When a pool robot backs into a ladder rail or a bulge in the wall, something must roll there before the hull scrapes. Small rollers at that end do it.

Each one turns on a fixed 3 mm ground stainless rod. The rod's axis lies 1.4 mm in front of the hull's face. Behind it is a pocket, 13 mm wide along the rod, whose floor is 5.8 mm behind the axis. The tracks' ends stand 5.5 mm in front of the axis and should still touch a flat wall first. If both tracks pull at their rating, one roller may take 64 N. It runs in chlorinated, gritty water, without grease. Number needed: 120,000 a year.

At 10 mm across, the roller stands 6.4 mm proud of the hull, stays half a millimetre behind the tracks' ends and clears the pocket's floor by 0.8 mm.

Acetal runs on wet stainless steel without grease and does not swell. The bore is 3.3 mm, and the 0.3 mm of play lets fine grit wash through.

The tread is only 7.5 mm wide, but a slim hub runs on to 12.4 mm. The hub keeps the roller central in its 13 mm pocket with 0.6 mm of end play, and only its small end faces rub. It also spreads the load: 64 N over 3 × 12.4 mm is 1.7 MPa.

The piece is injection moulded and parted in its middle plane, so tread and hub taper slightly to both sides. The tread's edges are rounded so as not to mark a liner.

The part in build123d (millimetres):

```python
"""Guide roller."""

import math
from build123d import *

ROLLER_D = 10
ROLLER_W = 7.5
POCKET_W = 13


def outline(corners, grow=0.0, z=0.0):
    """A closed wire through corners (u, v) or (u, v, radius), moved outward by grow."""
    points = [Vector(c[0], c[1], z) for c in corners]
    hand = math.copysign(1, sum(a.X * b.Y - a.Y * b.X for a, b in zip(points, points[1:] + points[:1])))
    bends = []
    for k, corner in enumerate(corners):
        come, go = (points[k] - points[k - 1]).normalized(), (points[(k + 1) % len(points)] - points[k]).normalized()
        turn = math.atan2(come.cross(go).Z, come.dot(go))
        at = points[k] + Vector(come.Y + go.Y, -come.X - go.X) * (hand * grow / (1 + come.dot(go)))
        if len(corner) > 2 and corner[2]:
            radius = max(corner[2] + grow * math.copysign(1, turn * hand), 0.3)
            leg = radius * math.tan(abs(turn) / 2)
            bends.append((at - come * leg, at + (go - come).normalized() * radius * (1 / math.cos(turn / 2) - 1), at + go * leg))
        else:
            bends.append((at,))
    edges = []
    for bend, after in zip(bends, bends[1:] + bends[:1]):
        if len(bend) > 1:
            edges.append(Edge.make_three_point_arc(*bend))
        edges.append(Edge.make_line(bend[-1], after[0]))
    return Wire(edges)


def turned(profile):
    """A solid of revolution about z from corners (r, z) or (r, z, radius)."""
    return Solid.revolve(Face(Plane.XZ * outline(profile)), 360, Axis.Z)


r, w, hub = ROLLER_D / 2, ROLLER_W / 2, POCKET_W / 2 - 0.3
with BuildPart() as roller:
    add(turned([(1.65, -hub), (2.9, -hub), (3, -w), (r - 0.1, -w, 1), (r, 0), (r - 0.1, w, 1), (3, w), (2.9, hub), (1.65, hub)]))

result = roller.part
```
